Inside a round motor housing, the stator stack and an air baffle have to be kept 19 mm apart. Take the stack's front face as datum and measure forward.

The stack is 70 mm across, with side flats 62 apart. Its field coils reach out to radius 26 and stand 13 mm forward. Two screws hold the stack; their heads, 7.4 mm across and 3.2 high, bear directly on it, 31.5 mm above and below the axis. They are bare metal and need a barrier towards the coils.

The baffle's rim lies at radius 36 to 38. The housing's bore is 76.2 mm at the stack and 76.6 at the baffle. About 400 N clamps the set lengthwise. Cooling air flows forward through the middle, warm from the windings. We make 60,000 tools a year, one piece in each.

The piece stands between live coils and metal screws, so it must insulate, and it must stay stiff when warm. Glass-filled nylon, PA6-GF30, does both, and moulds in two halves with no undercut. So near the windings it must be the flame-retardant V0 grade.

It is a thin tube, 19 mm long, with a 1.8 mm wall close to the housing's bore, which leaves the middle open for air. The clamping stress in the wall is low: 400 N / 418 mm² = 1 MPa. The wall lies outside the 70 mm stack, so a 2 mm web turns inward at that end to bear on it. The middle of the wall is 1.8 mm outside the stack's edge, so the force bends the web. Along the 152 mm of round edge between the flats that makes 400 N × 1.8 mm / (152 mm × (2 mm)² / 6) = 7 MPa, which is low too. The web's 54.4 mm hole clears the coils by 1.2 mm.

Two round shrouds, 8 mm long, surround the screw heads. Their bores of about 7.8 mm run through the web, so the heads press on steel and not on plastic that would creep. The shrouds' 1 mm walls pass between heads and coils. They stand into the web's hole and have the least gap to the coils: 31.5 − 5.1 − 26 = 0.4 mm.

The model, in FreeCAD:

```python
"""Stator spacer.

Z runs rearward, from the baffle at 0 to the stack's front face at SPACER_L. X is vertical in the tool.
"""

import FreeCAD as App
import Part
from FreeCAD import Vector

SPIGOT_L = 3
STACK_X = 38
STATOR_SCREW_Z = 31.5
PIP_H = 1.5
PIP_CRUSH = 0.5
BAFFLE_X = SPIGOT_L + PIP_H - PIP_CRUSH
BAFFLE_L = 15
SHROUD_L = 8
SPACER_L = STACK_X - BAFFLE_X - BAFFLE_L
SPACER = [(36.1, 0), (37.9, 0), (37.65, SPACER_L), (27.2, SPACER_L), (27.3, SPACER_L - 2), (35.9, SPACER_L - 2)]


def turned(corners, arc=360):
    """An outline (r, z) revolved about Z."""
    points = [Vector(r, 0, z) for r, z in corners]
    outline = Part.makePolygon(points + points[:1])
    return Part.Face(outline).revolve(Vector(0, 0, 0), Vector(0, 0, 1), arc)


spacer = turned(SPACER)
for side in (-1, 1):  # shrouds between the coils and the screw heads, which bear on the stack
    foot = Vector(side * STATOR_SCREW_Z, 0, SPACER_L - SHROUD_L)
    spacer = spacer.fuse(Part.makeCone(5, 5.1, SHROUD_L, foot))
    spacer = spacer.cut(Part.makeCone(4, 3.9, SHROUD_L, foot))

result = spacer.removeSplitter()
Part.show(result)
```
